When a robotic mower drives home, its nose must swallow the charging dock's tongue and guide it to two contacts. Design the guide. x is from the centre plane, y back from the nose, z up from the ground.

The tongue is 96 mm wide and 9 thick, sprung upward; when charging, its top is at z 106. The mower may arrive 7 mm off to either side, and the tongue may come in 5 mm low.

The guide sits in a window of the outer shell, 116 x 59 mm with 20 mm corners, middle at z 118. The shell's face there slopes from y 9 at the bottom to y 19 at the top. Two bosses at x ±68, y 36, lower face z 132, take 3.5 mm screws from below, and a rib ahead of each ends at y 30. The contacts' housing starts at y 68. Docking is daily, in all weather; 30,000 a year.

The guide is a funnel, moulded in PP, which is slippery and tough enough for daily knocks. Its mouth is flush with the shell and 112 mm wide at mid height. It narrows to 99 mm at y 47, leaving 1.5 mm a side. The floor rises from z 90 to 97, to lift a low tongue until its top is at z 106.

Walls of about 2.5 mm follow the window's shape. Two ears reach out behind the shell to the bosses. Their slots are open to the rear, and their front edges stop against the shell's ribs, so the face ends up flush before the screws are tightened.

The lower corners are nearly square, like the tongue's edges. If they were rounded like the window's, a low or off-centre tongue could catch on the mouth's, and in the throat its square lower edges would meet them over 8 mm above the floor, too high to charge. In the mouth their radius is 2.9 mm, which a tongue 7 mm off and 5 mm low clears by 0.8 mm. In the throat it is 0.5 mm, so an edge that rubs along one side rides at most 0.5 mm above the floor.

The lower corners of the shell's window must be squared too: that same tongue strikes the shell itself, 3.7 mm outside the window's 20 mm corner. The shell's designer is asked for a radius of 4 mm in the two lower corners; the upper two keep their 20 mm. The guide is drawn to suit, and doesn't go into a window with 20 mm corners below, so its mould must wait until the shell has the new ones.

CAD program (FreeCAD, mm):

```python
"""Nose rim. The funnel for the dock's tongue, 96 x 9 and sprung upward: its sides centre the tongue, and its floor lifts it to the contacts. Two slotted ears screw it to the shell."""

import math
import FreeCAD as App
import Part
from FreeCAD import Vector

WINDOW_W, WINDOW_H, WINDOW_Z, WINDOW_R = 116, 59, 118, 20
WINDOW_LOW_R, THROAT_LOW_R = 4, 0.5  # the lower corners are nearly square, so that the tongue's square edges pass the mouth and reach the floor
RIM_EARS, RIM_EAR_Z, RIM_EAR_T = (68, 36), 132, 2.6
LARGE = (2.7, 3.9, 8)


def slope(angle):
    return math.tan(math.radians(angle))


def twins(shapes):
    """Each shape and its mirror image on the other side."""
    return [s for shape in shapes for s in (shape, shape.mirror(Vector(0, 0, 0), Vector(1, 0, 0)))]


def curve(points):
    """The cubic spline with these control points."""
    spans = len(points) - 3
    spline = Part.BSplineCurve()
    spline.buildFromPolesMultsKnots(points, [4] + [1] * (spans - 1) + [4], [float(k) for k in range(spans + 1)], False, 3)
    return spline.toShape()


def disc(line):
    """The flat face within a half line and its mirror image."""
    return Part.Face(Part.Wire(twins([curve(line)])))


def banded(lines):
    """The faces of a symmetric skin, lofted band by band through half lines."""
    faces = []
    for a, b in zip(lines, lines[1:]):
        faces += Part.makeLoft([Part.Wire([curve(a)]), Part.Wire([curve(b)])], False, True).Faces
    return twins(faces)


def sewn(faces):
    """The solid that these faces enclose."""
    skin = Part.makeCompound(faces)
    skin.sewShape()
    return Part.makeSolid(skin.Shells[0])


def nose_ring(inset, back=0, y=None):
    """Half a line round the nose window, inset from its edge: flush with the nose and back behind it, or at y."""
    w, h = WINDOW_W / 2 - inset, WINDOW_H / 2 - inset
    quarter = lambda r: [(0, -h), (15, -h), (w - 1.35 * r, -h), (w - 0.72 * r, -h), (w - 0.26 * r, 0.26 * r - h), (w, 0.72 * r - h), (w, 1.3 * r - h)]
    half = quarter(max(WINDOW_LOW_R - 0.6 * inset, THROAT_LOW_R)) + [(x, -z) for x, z in quarter(WINDOW_R - 0.6 * inset)[::-1]]
    face = lambda x, z: 8.7 + (z - 81) * 0.079 + max(z - 135, 0) * 0.42 + (x / 60) ** 2 * 1.5
    return [Vector(x, y or face(x, WINDOW_Z + z) + back, WINDOW_Z + z) for x, z in half]


lines = [nose_ring(0.5), nose_ring(1.8), nose_ring(7.5, y=24), nose_ring(8.5, y=47), nose_ring(6.2, y=47), nose_ring(5, y=26), nose_ring(0.3, 2.8)]
back_face = disc(lines[4]).cut(disc(lines[3]))
rim = sewn(banded(lines[:4]) + banded(lines[4:] + lines[:1]) + back_face.Faces)

x, y = RIM_EARS


def ear_section(at):
    """The ear's outline at depth at; it narrows toward the back by the draft."""
    grow = (y - at) * slope(0.55)
    x0, x1 = x - 20 - grow, x + 8 + grow
    z0, z1 = RIM_EAR_Z - RIM_EAR_T - grow, RIM_EAR_Z + grow
    return Part.makePolygon([Vector(x0, at, z0), Vector(x1, at, z0), Vector(x1, at, z1), Vector(x0, at, z1), Vector(x0, at, z0)])


ear = Part.makeLoft([ear_section(16), ear_section(y + 6)], True, True)
front = [(WINDOW_W / 2 - 0.95, 0), (90, 0), (90, y - 6), (WINDOW_W / 2 - 0.6, y - 6)]
front = Part.makePolygon([Vector(px, py, 120) for px, py in front + front[:1]])
ear = ear.cut(Part.Face(front).extrude(Vector(0, 0, 20)))

# the ears end within the wall of the funnel
throat = [nose_ring(1, y=15), nose_ring(6.2, y=25), nose_ring(7.5, y=47)]
ear = ear.cut(sewn(banded(throat) + [disc(throat[0]), disc(throat[-1])]))
rim = rim.fuse(twins([ear])).removeSplitter()

slot = Part.makeBox(LARGE[1], 20, 7, Vector(x - LARGE[1] / 2, y - 2, RIM_EAR_Z - 5))
slot = slot.makeFillet(1.9, [e for e in slot.Edges if e.BoundBox.ZLength > 1])
result = rim.cut(twins([slot]))
Part.show(result)
```
